Air at 8 bar inside a valve actuator pushes its upright steel shaft downward with 0.8 MPa x π x (32² - 14.3²)/4 = 515 N, and this part passes that load to the top of the housing on half of the shaft's 73,000 quarter turns in ten years. The shaft is 13.95 mm across and rises through a 14.3 mm hole in the flat, hard-anodised aluminium face; above the face, a circlip on the shaft holds down a stainless shim, 14 mm inside and 20 mm outside, and leaves a gap of 1.6 mm under it for this part, which must keep the turning steel off the anodised surface. An indicator cap, 36 mm across inside, covers the place, nobody will oil it there, and 4,000 are needed a year.

The shim would rub through the anodising if it turned on the housing, so a softer, slippery ring goes between them. Acetal slides on steel without oil. The load is light for it: 515 N on the 154 mm² under the shim is 3.3 MPa.

I made it a plain flat ring, injection moulded. It has no undercut, so a simple two-part mould makes it, and its even 1.5 mm thickness cools evenly.

- **Thickness:** 1.5 mm in the 1.6 mm gap leaves 0.1 mm, so the circlip goes on without force and the shaft isn't clamped.
- **Bore:** 14.3 mm, the same as the hole below it, leaves 0.35 mm of play on the shaft.
- **Outside:** 24 mm reaches 2 mm past the shim all round. The shim's edge therefore stays on acetal even when both rings have shifted by their play, and the indicator cap still has 6 mm of room all round.

The model, in build123d:

```python
"""Thrust washer."""

from build123d import *

JOURNAL_BORE = 14.3
THRUST_D = 24
THRUST_T = 1.5


def turned(points, axis=Axis.Z):
    """A solid of revolution from (radius, place along the axis) corners."""
    with BuildPart() as part:
        with BuildSketch(Plane.XZ if axis == Axis.Z else Plane((0, 0, 0), (0, 1, 0), (0, 0, -1))):
            outline(points)
        revolve(axis=axis)
    return part.part


def outline(corners):
    """A face in the open sketch from corners (u, v) or (u, v, radius)."""
    area = sum(a[0] * b[1] - a[1] * b[0] for a, b in zip(corners, [*corners[1:], corners[0]]))
    face = Face(Wire.make_polygon([c[:2] for c in corners][::1 if area > 0 else -1]))
    for u, v, radius in (c for c in corners if len(c) == 3):
        face = face.fillet_2d(radius, [face.vertices().sort_by_distance((u, v, 0))[0]])
    return add(face)


inside = JOURNAL_BORE
outside = THRUST_D
length = THRUST_T

result = turned([(inside / 2, 0), (outside / 2, 0), (outside / 2, length), (inside / 2, length)])
```
